A sealed aluminium control box has a thin floor, 276 x 336 mm inside. All electronics must be fixed above it without piercing it, and pass their heat into it. 150 a year.

Datum: the floor's middle; x across, y along, in mm.

- Four M6 pillars pass through at (±110, ±150).
- Two motor drives at (0, ±105): M4 at ±81, ±30 about each.
- M4 pairs, spaced along y: converter (15, 0), 80 apart; contactor (105, -10), 70; main fuse (112, 95), 64; small fuse (68, -5), 48; chopper (112, -100), 64; receiver (-110, 90), 58.
- Circuit board on M3 posts with 5 mm studs, 80 x 90 apart about (-80, 0).
- Unit feet are 2.5 mm thick; M4 x 8 screws.
- The box's corners hold 5 mm square bars.
- Units weigh about 1.8 kg; jolts of 5 g.

A flat aluminium plate glued to the floor serves as both screw base and heat spreader. I use 5052-H32, laser-cut to 264 x 320 mm with 6 mm corner radii, which leaves 6 mm at the sides, 8 mm at the ends and clears the corner bars.

The screws set the thickness. An M4 x 8 through a 2.5 mm foot reaches 5.5 mm down, and the board's posts reach 5 mm. In a 6 mm plate both find thread over their whole reach and stop short of the box's floor, which they do not pierce. In a 5 mm plate the M4 screws would bottom on it.

Twenty M4 and four M3 holes are tapped straight into the plate, so no loose nuts are needed underneath and its lower face stays flat for the adhesive. Only the four pillar holes, 6.6 mm, are plain. The plate is left bare, so no coating lies between it and the units' feet.

The model, in CadQuery:

```python
"""Heat plate."""

import cadquery as cq

CLEAR = {2.5: 2.9, 3: 3.4, 4: 4.5, 5: 5.5, 6: 6.6, 8: 9}  # clearance holes, ISO 273 medium
BOX_BAR_X = 110
BOX_FIX_Y = 150
HEAT_T = 6
HEAT_X = 132
HEAT_Y = 160
DRIVE_Y = 105
UNITS = {  # place on the heat plate, and the screw holes about it
    "Wheel drive": ([(0, -DRIVE_Y), (0, DRIVE_Y)], [(x, y) for x in (-81, 81) for y in (-30, 30)]),
    "Converter": ([(15, 0)], [(0, -40), (0, 40)]),
    "Contactor": ([(105, -10)], [(0, -35), (0, 35)]),
    "Fuse": ([(112, 95)], [(0, -32), (0, 32)]),
    "Converter fuse": ([(68, -5)], [(0, -24), (0, 24)]),
    "Brake chopper": ([(112, -100)], [(0, -32), (0, 32)]),
    "Receiver": ([(-110, 90)], [(0, -29), (0, 29)]),
}
BOARD_AT = (-80, 0)
BOARD_HOLES = (80, 90)


def corners(x, y):
    return [(-x, -y), (x, -y), (-x, y), (x, y)]


BOX_POINTS = corners(BOX_BAR_X, BOX_FIX_Y)
UNIT_SCREWS = [(x + u, y + v) for places, holes in UNITS.values() for x, y in places for u, v in holes]
BOARD_POINTS = corners(BOARD_HOLES[0] / 2, BOARD_HOLES[1] / 2)
BOARD_POSTS = [(BOARD_AT[0] + x, BOARD_AT[1] + y) for x, y in BOARD_POINTS]

plate = (
    cq.Workplane("XY")
    .box(2 * HEAT_X, 2 * HEAT_Y, HEAT_T, centered=(True, True, False))
    .edges("|Z")
    .fillet(6)
    .faces(">Z")
    .workplane(origin=(0, 0, 0))
    .pushPoints(BOX_POINTS)
    .hole(CLEAR[6])
    .pushPoints(UNIT_SCREWS)
    .hole(4)
    .pushPoints(BOARD_POSTS)
    .hole(3)
)

result = plate
```
